- Passes six separate air lines through the rear of a robot palm, and holds its two base plates apart there.
- The plates are 32 mm apart. Datum: x = 0 on the palm's centre line, z = 0 halfway between the plates (mm).
- One M3 screw through each plate, on the upright axis x = -9, reaches about 6 mm in.
- Each line has a fitting on the front and one on the rear face: M3 stud 2.2 mm long, 4.5 mm hexagon, sealed by a gasket. A small spanner must reach them.
- Room: a circuit board ends at x = -13. A screw head, 5.5 mm across, stands at x = 9 on the lower plate.
- Air at 0.5 MPa, 0.7 at most; light pull from 2 mm tubes.
- Required: 3 blocks a year.

Twelve gaskets need two flat, parallel faces, and the plates need a strut. One milled block of 6061-T6 does both jobs, 32 mm high and 7 mm thick.

The air passes straight through six M3 holes, tapped from face to face, so there are no cross drillings to plug. Two studs of 2.2 mm from opposite sides leave 2.6 mm between them. The holes stand in two columns and three rows at a pitch of 7 mm. A 4.5 mm hexagon is 5.2 mm over its corners, so 1.8 mm stays free between fittings.

The block runs from x = -12.5 to 6, 0.5 mm short of the board and 0.25 mm short of the screw head. The end threads are at x = -9, in the middle of the thickness, and 8 mm deep. They overlap the outer ports in height, but 2 mm of metal stands between them. With one screw at each end the block could turn when that screw is tightened, so it should be held meanwhile.

The part in FreeCAD (millimetres):

```python
"""Port block, drawn lying on its rear face: x is the brief's x, y is the brief's upright z, and z runs from the rear face (0) to the front."""

import FreeCAD as App
import Part
from FreeCAD import Vector

TIER_HEIGHT = 36
PLATE_T = 2
PLATE_Z = TIER_HEIGHT / 2 - PLATE_T
SMALL_R = 1
M3 = 3
M3_CORE = 2.5
TAP_RUN_OUT = 0.8
POST_LENGTH = 2 * PLATE_Z
POST_THREAD = 8
FIRST_ROW = 22.5
ROW_PITCH = 13.5
ROWS = 7
POST_X = 9
ROW_YS = [FIRST_ROW + k * ROW_PITCH for k in range(ROWS)]
POST_SPOTS = [(POST_X if k % 2 else -POST_X, y) for k, y in enumerate(ROW_YS)]
BLOCK_SIDES, BLOCK_T, PORT_PITCH, PORT_SHIFT = (-12.5, 6), 7, 7, -0.5
PORT_SPOTS = [(PORT_SHIFT + side * PORT_PITCH / 2, row * PORT_PITCH) for row in (-1, 0, 1) for side in (-1, 1)]

block = Part.makeBox(BLOCK_SIDES[1] - BLOCK_SIDES[0], POST_LENGTH, BLOCK_T, Vector(BLOCK_SIDES[0], -POST_LENGTH / 2, 0))
block = block.makeFillet(SMALL_R, [e for e in block.Edges if e.BoundBox.ZLength > BLOCK_T / 2])

holes = [Part.makeCylinder(M3 / 2, BLOCK_T + 2, Vector(x, y, -1)) for x, y in PORT_SPOTS]
for side in (1, -1):
    mouth = Vector(POST_SPOTS[-1][0], side * POST_LENGTH / 2, BLOCK_T / 2)
    inward = Vector(0, -side, 0)
    thread = Part.makeCylinder(M3 / 2, POST_THREAD, mouth, inward)
    core = Part.makeCylinder(M3_CORE / 2, POST_THREAD + TAP_RUN_OUT, mouth, inward)
    holes += [thread.fuse(core)]

result = block.cut(holes).removeSplitter()
Part.show(result)
```
